Moulds are held on a press platen by M20 T-nuts. The slot for the nut passes right through the platen's 60 thick steel plate, and a separate face plate with a 22 slot covers its front. Something must close the slot behind the nut.

- Opening: 38 wide, 398 long from the plate's edge, inner end with corners of radius 18.
- 18 must stay free behind the face plate for the nut.
- Nothing may stand out at the plate's back.
- A screw turned in too far can push on it; allow 20 kN.
- It stays in for life. Once the face plate is on, only the back can be reached.
- 200 a year.

The outline is given by the opening, so thickness and joining are what is left to choose. Between the nut's space and the plate's back there are 42 mm. I take 25, which leaves a recess 17 deep behind, where the weld lies below the surface.

Taking a 60 mm length as a bar across the 38 opening, 20 kN gives 190 N m on 6250 mm³, or 30 MPa.

The piece is flame-cut from S355, the same steel as the plate, so the two weld well together. But a plate 60 thick chills the weld, which can then crack, so the joint is preheated to about 100 °C. Its inner corners have the slot's own radius of 18, and its outer end is square and flush with the plate's edge. It is 37 wide and 397 long: at the opening's own 38 by 398 it would have no play, and a flame cut can stray by more than half a millimetre, so it might not go in. The weld bridges the gap, which is 0.5 mm at each side and 1 mm at the inner end. It has no holes: at 200 a year, one cut and one weld are the cheapest way to close a slot.

CAD program (CadQuery, mm):

```python
"""Slot floor. Welded into a T-slot from behind; y = 0 is the platen's edge."""

import cadquery as cq

SLOT_UNDER = 38
SLOT_L = 390
SLOT_FLOOR_T = 25
CHAMBER_L = SLOT_L + 8
PLAY = 1  # on width and length, so that a flame-cut piece goes in

result = (
    cq.Workplane("XY")
    .box(SLOT_UNDER - PLAY, CHAMBER_L - PLAY, SLOT_FLOOR_T, centered=(True, False, False))
    .edges("|Z and >Y")
    .fillet(SLOT_UNDER / 2 - 1)
)
```
